Owners trim this flyer by clicking its tail up or down, and can pull the tail off for packing. The hub joins the tail's rods to the body. Distances are from the tail's hinge axis; the tail runs rearward.

- Body side: a fixed axle, 1.0 mm thick and 3.4 long, bevelled where the hub arrives. In its middle stands an arc, 1.1 mm thick, of 4.7 radius.
- Each face of the arc has five notches, 0.22 mm deep with 55° flanks, round 3.8 mm radius. They set the tail 37.5° to 67.5° above the rear, in steps of 7.5°.
- A flat face 1.2 mm below the axis can stop the swing.
- Three carbon rods, 0.5 mm: one straight back, two at 41° to it. Their lines meet 9 mm behind the axis, and a film lies flat on top.
- Air presses the tail down with about 8 mN m.
- 20,000 a year, each clicked many times.

The hub has to spring, click and hold three rods, which one PA6 moulding can do without a pin or a separate spring.

Two cheeks, 0.85 mm thick and 1.3 apart, reach forward from a root 8.7 mm behind the axis. To pass the axle's ends each spreads by 1.05 mm, a strain of 1.5 × 0.85 × 1.05 / 8.7² = 1.8%. Ramps on their edges start the spreading.

A pull alone doesn't take the tail off again: the axle stands right through the holes in both cheeks, and its front side has no bevel to spread them. So the packing's designer is asked for a flat steel key in each flyer's box, 1 mm thick, 5 mm wide and 40 mm long, with its edges deburred. With the tail in its lowest notch, the key goes in between the cheeks' front ends from ahead, sloping down at about 30°. Turned there, it opens them by (5 − 1.3) / 2 = 1.85 mm each, and by about 1.2 mm at the holes, where 1.05 is needed; the tail then slides off. The key bears about 10.2 mm from the root, which makes a strain of 1.5 × 0.85 × 1.85 / 10.2² = 2.3%. The front ends are 1.6 mm wide for it: at 0.8 mm they would be narrower than the key is thick, and its edges could slip off them.

A ridge inside each cheek presses 0.1 mm beyond the notch's floor, so the tail doesn't rattle. Neighbouring notches run into each other and leave a crest 0.18 mm above their floors. To click, the ridge's rear end lifts 0.28 mm from its free position at 4.7 mm from the root: 1.5 × 0.85 × 0.28 / 4.7² = 1.6%. The two ridges hold about 9 mN m by estimate, little more than the air's load, so this needs a test.

Heels under the cheeks land on the flat face at both ends of the swing. Three arms have grooves 0.54 mm wide, open above, into which the rods are laid and glued.

The part in CadQuery (millimetres):

```python
"""Tail hub. Two springy cheeks that snap over the axle and click into the arc's notches, and three grooved arms; the tail runs along -y."""

from math import cos, radians, sin, tan
import cadquery as cq

WALL = 0.6                         # nylon and elastomer mouldings
PLAY = 0.1                         # running fits, on the diameter; the small mouldings hold 0.02
GLUE = 0.04                        # glued seats, on the diameter
END_PLAY = 0.1
DECK_Z = -4.6                                    # heights on the body, from its own zero
SPINE = 2
BRIDGE_TOP = DECK_Z + SPINE + WALL               # the flat face under the axis
TAIL_Z = -0.8
TAIL_ANGLE = 45
NOTCHES, NOTCH_STEP, NOTCH_R, NOTCH_DEPTH, NOTCH_FLANK, NOTCH_GRIP = 5, 7.5, 3.8, 0.22, 55, 0.1
TAIL_LOW = TAIL_ANGLE - NOTCH_STEP               # the lowest and highest notch, in degrees above the rear
TAIL_HIGH = TAIL_LOW + NOTCH_STEP * (NOTCHES - 1)
ARC_T = 1.1
AXLE_D = 1
CHEEK_RAMP = 0.55
RIDGE_RAMP = 0.6
SLOT = ARC_T + 2 * END_PLAY
CHEEK_T, CHEEK_H, CHEEK_ROOT = 0.85, 1.6, 8.7
FORK_S, FORK_ANGLE, FORK_ARM, FORK_START = 9, 41, 4.5, 1.6
TAIL_ROD_D = 0.5
SIDES = (1, -1)


def polar(r, angle):
    return r * cos(radians(angle)), r * sin(radians(angle))


def both_sides(points):
    """A half outline, closed by its mirror image."""
    return [*points, *[(-x, y) for x, y in reversed(points) if x]]


def vee(side, start, end, deeper=0.0):
    """A ridge along a radius of the tail's pivot, from a cheek into the arc's face."""
    tip = ARC_T / 2 - NOTCH_DEPTH - deeper
    half = (SLOT / 2 - tip) * tan(radians(NOTCH_FLANK))
    return (
        cq.Workplane("XZ", origin=(0, -start, 0))
        .polyline([(side * tip, 0), (side * SLOT / 2, -half), (side * SLOT / 2, half)])
        .close()
        .extrude(end - start)
    )


FORK = [cq.Plane((0, -FORK_S, 0), (0, 0, 1), (*polar(1, -90 + a), 0)) for a in (FORK_ANGLE, -FORK_ANGLE, 0)]

drop = TAIL_Z - BRIDGE_TOP
heels = []                                                      # they meet the flat face at the ends of the swing
for angle, reach in ((TAIL_LOW, (-2.6, -0.1)), (TAIL_HIGH, (0.1, 3.6))):
    heels += [cq.Vector(*polar(drop, angle - 90)) + cq.Vector(*polar(along, angle)) for along in reach]
toe = heels[-1] + cq.Vector(*polar(1.6, TAIL_HIGH + 90))        # front ends wide enough for the 1 mm key that opens the cheeks
start, eye = NOTCH_R - 0.2 - RIDGE_RAMP, (AXLE_D + PLAY) / 2 + 0.05
back, low, high = -FORK_S - 0.8, -CHEEK_H / 2, CHEEK_H / 2

hub = (
    cq.Workplane("YZ")
    .polyline([(back, TAIL_ROD_D / 2), (back, low), (-3.4, low), *[(p.x, p.y) for p in (*heels, toe)],
               (0.4, 1.2), (-1, 1.2), (-3, high), (-CHEEK_ROOT, high)])
    .close()
    .moveTo(0, 0)
    .circle((AXLE_D + PLAY) / 2)
    .extrude(SLOT / 2 + CHEEK_T, both=True)
)
for arm in FORK:
    hub = hub.union(
        cq.Workplane(arm)
        .center(TAIL_ROD_D / 2 - 1.05 / 2, 0)
        .rect(1.05, TAIL_ROD_D + 1)
        .extrude(FORK_ARM)
    )
for arm in FORK:
    hub = hub.cut(
        cq.Workplane(arm)
        .workplane(offset=FORK_START)
        .center(0.5, 0)
        .slot2D(1 + TAIL_ROD_D + GLUE, TAIL_ROD_D + GLUE)
        .extrude(FORK_ARM)
    )
hub = hub.cut(cq.Workplane("XY").box(SLOT, 14, 8, centered=(True, False, True)).translate((0, -CHEEK_ROOT, 0)))
for s in SIDES:
    hub = hub.union(vee(s, start, NOTCH_R + 0.2, NOTCH_GRIP))

# ramps on the ridges' ends, and from the cheeks' edges to their eyes
ramps = (
    cq.Workplane("XY", origin=(0, 0, eye))
    .polyline(both_sides([(ARC_T / 2 - NOTCH_DEPTH - NOTCH_GRIP, -start - RIDGE_RAMP), (SLOT / 2, -start), (SLOT / 2, eye),
                          (SLOT / 2 + CHEEK_RAMP, eye + 0.8), (SLOT / 2 + CHEEK_RAMP, 3)]))
    .close()
    .extrude(-3)
)

result = hub.cut(ramps)
```
